Each rotor of a small toy helicopter has two upright links that carry the tilt of a stabilizer bar down to the blade grip, once every turn at up to 2,490 rpm. A link joins two ball studs whose centres are 10 mm apart, one straight above the other; the balls are 1.8 mm across on 1.1 mm necks, and both studs point outward, level and parallel, tilting up to 11°. It must go on by hand without tools, turn freely, and stay on under up to 0.2 N and in a crash. At four to a helicopter, 800,000 are made a year.

At this number a link must be a single shot from a plain mould, yet a ball socket is normally an undercut. Here each eye has two lips on one face and two more, set crosswise, on the other. Behind every lip the opposite face is open, so the other mould half can reach through, and no slide is needed.

The socket is 1.88 mm, for 0.08 mm of play on the ball. At the faces of the 1.05 mm thick eye the lips leave 1.56 mm, so each overlaps the ball by 0.12 mm. The eye springs oval to let the ball pass, and then holds it. Nylon is tough enough for that; a brittle plastic would crack at the 0.8 mm wall.

The eyes are 3.5 mm across, joined by a bar 1.3 mm wide. The load would allow less, but the bar also has to fill in moulding. Fillets of 1.5 mm lead it into the eyes.

The model, in build123d:

```python
"""Link. Each eye has two lips on one face and two, crosswise, on the other. It springs oval to pass over its ball.
Drawn lying down: one eye at the origin, the other along x, the studs along z."""

from build123d import *

close_play = 0.08
link_l = 10
ball_d = 1.8
link_eye_d, link_t, link_w, link_lip_w = 3.5, 1.05, 1.3, 1  # eye's diameter, thickness, widths of the bar and of a lip

socket_r = (ball_d + close_play) / 2
with BuildPart() as link:
    with BuildSketch() as outline:
        with Locations((0, 0), (link_l, 0)):
            Circle(link_eye_d / 2)
        Rectangle(link_l, link_w, align=(Align.MIN, Align.CENTER))
        fillet([v for v in outline.vertices() if abs(abs(v.Y) - link_w / 2) < 0.01], 1.5)
    extrude(amount=link_t / 2, both=True)
    with Locations((0, 0), (link_l, 0)):
        Sphere(socket_r, mode=Mode.SUBTRACT)
    for side, turn in ((1, 90), (-1, 0)):
        with BuildSketch():
            with Locations((0, 0), (link_l, 0)):
                Circle(socket_r + 0.02)
                Rectangle(link_eye_d, link_lip_w, rotation=turn, mode=Mode.SUBTRACT)
        extrude(amount=side * link_t, mode=Mode.SUBTRACT)

result = link.part
```
